Our picker draws cartons out on two narrow fingers, each with a toothed belt running round it. Side plates hold the belt's nose idler, one on each side of a finger: four a machine, 160 a year.

Distances count from the finger's pivot. The finger's body is 7 mm wide, ends at 151 mm, and has 3.1 mm cross holes at 76 and 141 mm. The idler turns on a sleeve for an M3 screw, 160 mm out. It must shift 1 mm either way to tension the belt. The belt is 14.5 mm high over both runs and turns back at 167.25 mm.

The finger passes through an 18 mm notch, with screw heads of 1.65 mm and nuts of 1.5 mm outside the plates. The plates must not touch the carton that is riding on the belt, but their tips must hold the next one back without marking it. The two fingers carry 2 kg.

Width is scarce. Of the 18 mm notch, body, head and nut take 10.15, so I make the plates 1.5 mm thick. The finger is then 13.15 mm wide and has over 2 mm free on each side. Thin as it is, 304 sheet is stiff on edge. With 2 kg at the noses, each plate bears 5 N some 19 mm beyond its last screw, which gives only a few MPa.

The plate is 12.5 mm high, 1 mm below the belt on both runs, so the riding carton touches only the belt. Its round tip ends at 169.25 mm, 2 mm beyond the belt, and meets the next carton first.

The idler's hole is round. The two holes on the finger's body are slots, 5.1 x 3.1 mm, so plates and idler slide together by 1 mm either way and are then clamped. The plate is laser-cut and tumbled, which leaves the tip smooth against cardboard. It is the same on both sides, so one part serves all four places.

The part in CadQuery (millimetres):

```python
"""Blade."""

import cadquery as cq

FINGER_C = 160
FINGER_BELT_D = 14.5
BLADE_T, BLADE_H, BLADE_SCREWS, BLADE_SHIFT = 1.5, 12.5, (76, 141), 1  # the blades slide on their screws to tension the belt
HOLD_BACK = 2  # the blades' smooth tips stand this far beyond the belts, and hold the next carton back

tip = FINGER_C + HOLD_BACK + (FINGER_BELT_D - BLADE_H) / 2
blade = (
    cq.Workplane("YZ")
    .pushPoints([((BLADE_SCREWS[0] + tip) / 2, 0)])
    .slot2D(tip - BLADE_SCREWS[0] + BLADE_H, BLADE_H)
    .pushPoints([(y, 0) for y in BLADE_SCREWS])
    .slot2D(3.1 + 2 * BLADE_SHIFT, 3.1)
    .pushPoints([(FINGER_C, 0)])
    .circle(3.1 / 2)
    .extrude(BLADE_T / 2, both=True)
)

result = blade
```
